A thin-section ball bearing sits in the rear end of a plastic shoulder housing and must not creep out. Design the piece that keeps it there.

The bearing is 41.275 mm outside and 34.925 mm in the bore, and lies flush with the housing's end face. Its outer ring's face reaches inwards to 39.2 mm diameter. Everything inside that turns or is a shield, and must not be touched. The housing's face is 47 mm across, with four M1.6 threads at 90° on a 44.2 mm circle.

The load along the axis is small: 10 N when a child pulls at the hand. The bearing's press fit in the plastic may slacken with time, so don't count on it. Two a year, used indoors.

The free face to press on is narrow, from 39.2 to 41.3 mm diameter. A bore of 39.4 mm covers 0.9 mm of the outer ring all round and stays off the shield and the turning inner ring.

Outside, the ring follows the housing at 47 mm, which gives the screws metal on both sides. Their four holes are 1.8 mm on the 44.2 mm circle. The load is only 2.5 N a screw, so a plain flat ring 1.5 mm thick will do, without a step or register; the threads place it well enough.

It is turned from aluminium 6061-T6 bar, parted off and drilled in a jig.

CAD program (CadQuery, mm):

```python
"""Retaining ring."""

import math
import cadquery as cq

CLEARANCE = {1.6: 1.8, 2: 2.2, 2.5: 2.7, 3: 3.4}
HOUSING_D = 47
RING_T, RING_BORE, RING_CIRCLE = 1.5, 39.4, 44.2


def polar(radius, angle):
    return radius * math.cos(math.radians(angle)), radius * math.sin(math.radians(angle))


RING_HOLES = [polar(RING_CIRCLE / 2, angle) for angle in range(0, 360, 90)]

ring = (
    cq.Workplane("XY")
    .circle(HOUSING_D / 2)
    .circle(RING_BORE / 2)
    .extrude(RING_T)
    .faces(">Z")
    .workplane(origin=(0, 0, 0))
    .pushPoints(RING_HOLES)
    .hole(CLEARANCE[1.6])
)

result = ring
```
